Design the closure for a spool bore in an aluminium valve block. It also backs up the spool's return spring and limits the spool's travel. Depths are from the block's top face.

- Tapped hole M20 × 1.5, 13 mm deep, with a sealing ring 20 × 24 × 1.5 mm on the face.
- Spool end: 12 mm across, 19 mm deep at rest. It must stop after 9 mm of travel.
- Return spring: 8 mm outside. Its outer end must sit 6 mm deep and stay central.
- Air at 6.2 bar, oiled and sometimes wet.
- A hard pull on the control drives the spool against the stop with up to 500 N.
- A second one sits 40 mm away, centre to centre.
- Taken out for service with an ordinary spanner.
- Two per hoist, 3,000 a year.

The spool has to stop 10 mm down, so that is where the foot of the cap goes: 11.5 mm of body below the head, counting the sealing ring. The spring seats higher, at 6 mm, which gives a pocket 4 mm deep; at 8.5 mm wide it keeps the spring central.

Air on the 20 mm bore pushes with 195 N, and the spool adds up to 500 N. About 8 mm of thread carries that easily. A groove 17.7 mm across and 2.5 mm wide under the head lets the thread run out, so the head pulls down square on the ring.

The head is 26 mm across to cover the 24 mm ring, and 8 mm high. Two flats, 22 mm apart and 6 mm high, take the spanner, and 14 mm is left between neighbouring heads.

I turn it from free-cutting brass bar: it doesn't rust in wet air, and two flats are a quick second cut.

The part in CadQuery (millimetres):

```python
"""Valve cap, foot down. The valve block's top face is at Z = 60 (HEAD_TOP)."""

import cadquery as cq

HEAD_TOP = 60
SPOOL_POCKET = (8.5, 25)
CAP_FOOT = 50
CAP_THREAD, CAP_FLATS, CAP_POCKET, CAP_SEAT = (20, 1.5), (22, 6), 4, HEAD_TOP + 1.5
VALVE_CAP_RELIEF = (17.7, CAP_SEAT - 2.5, 2.5)
CAP_HEAD = (26, 8)

# threaded shank, thread relief and head
cap = (
    cq.Workplane("XY", origin=(0, 0, CAP_FOOT))
    .circle(CAP_THREAD[0] / 2)
    .extrude(VALVE_CAP_RELIEF[1] - CAP_FOOT)
    .faces("<Z")
    .chamfer(1)
)
relief = (
    cq.Workplane("XY", origin=(0, 0, VALVE_CAP_RELIEF[1]))
    .circle(VALVE_CAP_RELIEF[0] / 2)
    .extrude(VALVE_CAP_RELIEF[2])
)
head = (
    cq.Workplane("XY", origin=(0, 0, CAP_SEAT))
    .circle(CAP_HEAD[0] / 2)
    .extrude(CAP_HEAD[1])
    .faces("<Z or >Z")
    .chamfer(1)
)
cap = cap.union(relief).union(head)

# pocket for the return spring
pocket = (
    cq.Workplane("XY", origin=(0, 0, CAP_FOOT))
    .circle(SPOOL_POCKET[0] / 2)
    .extrude(CAP_POCKET)
)

# spanner flats
flats = (
    cq.Workplane("XY", origin=(0, 0, CAP_SEAT + CAP_HEAD[1]))
    .rarray(CAP_FLATS[0] + 5, 1, 2, 1)
    .rect(5, 26)
    .extrude(-CAP_FLATS[1])
)

result = cap.cut(pocket).cut(flats)
```
